This housing is the last bending link of a painting robot and holds the drive that spins the tool. Its datum is the wrist centre, x along the tool axis and y along the bend axis; it swings 122.5 degrees either way in a slot 67 mm wide that is closed 80 mm from the centre. The slot's cheeks reach at most 54 mm round the centre and, behind that, 47 mm to either side of the fork's axis. The bend reducer meets it at y = -31 with a 22 mm spigot, 3 mm long, and twelve M4 threads on a 36 mm circle, and brings 73 N m at peak or 120 from its brake; opposite, at y = 31, a hollow steel journal with 51.07 mm outside and 44 mm bore is pressed in 8 mm deep. The tool drive seats at x = 70 with eight M3 screws on 56 mm: a 40 mm square motor reaches 105 mm back, a 62 mm round reducer 28 mm forward, then comes a 62 x 7 mm seal; the tool's collar starts at x = 113. 300 a year.

It swings with the payload, so mass counts: A356, heat treated to T6, sand cast and parted on the plane square to the bend axis.

The two side faces are 62 mm apart, 2.5 mm clear of the slot on each side. The shoulder behind the nose, x = 54 to 88, is 63 mm wide and dips into the slot near full bend, 2 mm clear on each side. The nose itself, 72 mm across, is wider than the slot and stays out of it: at full bend it passes the cheeks' edge by 2.4 mm. The tail ends at x = -60 with rounded corners that sweep 69 mm, 11 short of the slot's end.

A 62 mm bore opens at the nose, x = 112, and runs back to the seat, so motor, reducer and seal all enter from the front. Behind it the tunnel is about 44 mm square at its narrowest, for the 40 mm motor.

The bend reducer's twelve screws go in through the journal's bore and clamp a web 4.5 mm thick. At 5.5 kN each, they hold 12 × 5,500 × 0.15 × 0.018 = 178 N m by friction, over the brake's 120. A 44 mm recess in the web leaves room for a steel ring that spreads the heads' load on the aluminium.

CAD program (CadQuery, mm):

```python
"""Wrist body."""

import math
import cadquery as cq

DRAFT = 1.5
LEAD_IN = 0.5                    # chamfer at the mouth of a pilot
DRILL_POINT = 140
PITCH = {3: 0.5}
TAP_DRILL = {3: 2.5}
CLEAR = {4: 4.5}
ZERO_PIN, NOTCH_DEEP, NOTCH_L = 8, 3, 6   # at an axis's zero, a gauge pin lies in the two notches across its seam
X, Y = (1, 0, 0), (0, 1, 0)


def ring(d, count, first=0):
    return on_circle(d, [first + 360 * k / count for k in range(count)])


def on_circle(d, angles):
    return [(d / 2 * math.cos(math.radians(a)), d / 2 * math.sin(math.radians(a))) for a in angles]


def both_sides(half):
    """Corners mirrored about the x axis, in order round the outline."""
    return [(x, -y, r) for x, y, r in half] + half[::-1]


def oblong(x0, x1, y0, y1, r):
    return [(x0, y0, r), (x1, y0, r), (x1, y1, r), (x0, y1, r)]


def rounded(corners):
    """The corner circles (x, y, r) of a polygon that runs anticlockwise; r is negative in a hollow corner."""
    circles = []
    for before, (x, y, r), after in zip(corners[-1:] + corners[:-1], corners, corners[1:] + corners[:1]):
        here = cq.Vector(x, y)
        a, b = (cq.Vector(*before[:2]) - here).normalized(), (cq.Vector(*after[:2]) - here).normalized()
        centre = here + (a + b).normalized() * (r / math.sin(math.acos(a.dot(b)) / 2))
        circles.append((centre.x, centre.y, math.copysign(r, b.cross(a).z)))
    return circles


def tangents(circles, inset=0):
    """The straight runs (start, end) of a band laid round the circles."""
    runs = []
    for (x0, y0, r0), (x1, y1, r1) in zip(circles, circles[1:] + circles[:1]):
        way = math.atan2(y1 - y0, x1 - x0) - math.asin((r1 - r0) / math.hypot(x1 - x0, y1 - y0))
        out_x, out_y = math.sin(way), -math.cos(way)
        runs.append((
            (x0 + out_x * (r0 - inset), y0 + out_y * (r0 - inset)),
            (x1 + out_x * (r1 - inset), y1 + out_y * (r1 - inset)),
        ))
    return runs


def outline(plane, circles, inset=0):
    """The wire of that band."""
    runs = tangents(circles, inset)
    path = plane.moveTo(*runs[0][0])
    for (_, end), (following, _) in zip(runs, runs[1:] + runs[:1]):
        path = path.lineTo(*end).tangentArcPoint(following, relative=False)
    return path.close().val()


def block(corners, half, edge):
    """A cast body: widest on the plane y = 0, drafted to both sides of it, its far edges rounded."""
    circles, slope = rounded(corners), math.tan(math.radians(DRAFT))
    sections = [
        outline(cq.Workplane("XZ").workplane(offset=z), circles, abs(z) * slope)
        for z in (-half, 0, half)
    ]
    return cq.Workplane(obj=cq.Solid.makeLoft(sections, True)).faces("|Y").edges().fillet(edge)


def turned(profile, axis):
    """A round body about the X or Y axis, from points (x, y)."""
    return cq.Workplane("XY").polyline(profile).close().revolve(360, (0, 0, 0), axis)


def flute(end, r, angle, length, d, deep, count=1, run_out=5):
    """Along the rim, of radius r, of an end face."""
    return (
        end.workplane(offset=-length)
        .polarArray(r - deep + (d + run_out) / 2, angle, 360, count)
        .slot2D(run_out + d, d)
        .extrude(length + 0.5)
    )


J5_OUT_CIRCLE = 36
J5_SPIGOT = 22
J5_NOTCH, J5_NOTCH_R, J6_NOTCH, J6_NOTCH_R = 90, 41, 0, 36.5
WRIST_TAIL, WRIST_HALF, WRIST_DEEP, WRIST_WALL, NOSE_R, NOSE_END, NOSE_FLUTES = -60, 31, 38, 9, 36, 112, 8
J6_SEAT = 70
J6_GEAR_D = 62
J6_CIRCLE = 56
JOURNAL_D = 51
J6_SPOTS = ring(J6_CIRCLE, 8, 22.5)
J5_OUT_SPOTS, J5_RING_D, J5_WEB = ring(J5_OUT_CIRCLE, 12), 43.5, 4.5 - WRIST_HALF


def wrist_skin():
    """Parted on the plane square to J5, y = 0."""
    side = both_sides([(WRIST_TAIL, WRIST_DEEP, 5), (-30, WRIST_DEEP, 30), (0, WRIST_DEEP + 4, 40), (38, WRIST_DEEP - 3, 20), (62, WRIST_DEEP - 3, 5)])
    return (
        block(side, WRIST_HALF - 1, edge=3)
        .union(block(oblong(54, 88, -WRIST_DEEP - 1, WRIST_DEEP + 1, 9), WRIST_HALF + 0.5, edge=7))
        .union(turned([(0, -WRIST_HALF - 2), (30, -WRIST_HALF - 2), (32, -25), (32, 25), (30, WRIST_HALF + 2), (0, WRIST_HALF + 2)], Y))
        .union(turned([(57, 0), (57, 29), (67, NOSE_R), (NOSE_END + 2, NOSE_R), (NOSE_END + 3.5, 0)], X))
    )


def wrist_room():
    """The tunnel of the J6 motor and the way for its leads."""
    tunnel = both_sides([(WRIST_TAIL + 6, WRIST_DEEP - 6, 6), (40, WRIST_DEEP - 8, 6), (52, 22.5, 5), (J6_SEAT + 12, 22.5, 6)])
    gear_r = J6_GEAR_D / 2 - 2.5
    return (
        block(tunnel, WRIST_HALF - WRIST_WALL, edge=4.5)
        .union(turned([(J6_SEAT + 2.5, 0), (J6_SEAT + 2.5, gear_r), (NOSE_END + 30, gear_r), (NOSE_END + 31, 0)], X))
        .union(turned([(0, 15), (JOURNAL_D / 2 - 2, 15), (JOURNAL_D / 2 - 3, WRIST_HALF + 22), (0, WRIST_HALF + 22)], Y))
    )


piece = wrist_skin().cut(wrist_room())

# output face and pilot
piece = piece.cut(cq.Workplane("XZ", origin=(0, -WRIST_HALF, 0)).circle(66 / 2).extrude(4))
pilot_r, pilot_floor = J5_SPIGOT / 2, WRIST_WALL + 1 - WRIST_HALF
piece = piece.cut(turned([
    (0, -WRIST_HALF),
    (pilot_r + LEAD_IN, -WRIST_HALF),
    (pilot_r, -WRIST_HALF + LEAD_IN),
    (pilot_r, pilot_floor),
    (0, pilot_floor),
], Y))

# journal face and bore
piece = piece.cut(cq.Workplane("XZ", origin=(0, WRIST_HALF, 0)).circle(66 / 2).extrude(-4))
piece = piece.cut(turned([
    (0, 20),
    (JOURNAL_D / 2, 20),
    (JOURNAL_D / 2, WRIST_HALF - LEAD_IN),
    (JOURNAL_D / 2 + LEAD_IN, WRIST_HALF),
    (0, WRIST_HALF),
], Y))

# ring seat and output screws
web = cq.Workplane("XZ", origin=(0, J5_WEB, 0))
piece = piece.cut(web.circle((J5_RING_D + 0.5) / 2).extrude(-6))

# nose face and J6 bore
piece = piece.cut(cq.Workplane("YZ", origin=(NOSE_END, 0, 0)).circle(NOSE_R + 3).extrude(5))
piece = piece.cut(turned([
    (J6_SEAT, 0),
    (J6_SEAT, J6_GEAR_D / 2),
    (NOSE_END - LEAD_IN, J6_GEAR_D / 2),
    (NOSE_END, J6_GEAR_D / 2 + LEAD_IN),
    (NOSE_END, 0),
], X))

# notches and nose flutes
journal_end = cq.Workplane(cq.Plane((0, WRIST_HALF, 0), X, Y))
piece = piece.cut(flute(journal_end, J5_NOTCH_R, J5_NOTCH, NOTCH_L + 3, ZERO_PIN, NOTCH_DEEP))
piece = piece.cut(flute(cq.Workplane("YZ", origin=(NOSE_END, 0, 0)), J6_NOTCH_R, J6_NOTCH, NOTCH_L, ZERO_PIN, NOTCH_DEEP))
piece = piece.cut(flute(cq.Workplane("YZ", origin=(NOSE_END, 0, 0)), NOSE_R, 180 / NOSE_FLUTES, 14, 7, 1.5, count=NOSE_FLUTES))

# output screws
piece = piece.cut(cq.Workplane("XZ", origin=(0, J5_WEB, 0)).pushPoints(J5_OUT_SPOTS).circle(CLEAR[4] / 2).extrude(6))

# J6 screws, tapped M3
drill_r, thread_end = TAP_DRILL[3] / 2, J6_SEAT - 9
drill_end = thread_end - 2 * PITCH[3]
tapped = turned([
    (J6_SEAT, 0),
    (J6_SEAT, 3 / 2),
    (thread_end, 3 / 2),
    (thread_end, drill_r),
    (drill_end, drill_r),
    (drill_end - drill_r / math.tan(math.radians(DRILL_POINT / 2)), 0),
], X)
for y, z in J6_SPOTS:
    piece = piece.cut(tapped.translate((0, y, z)))

result = piece
```
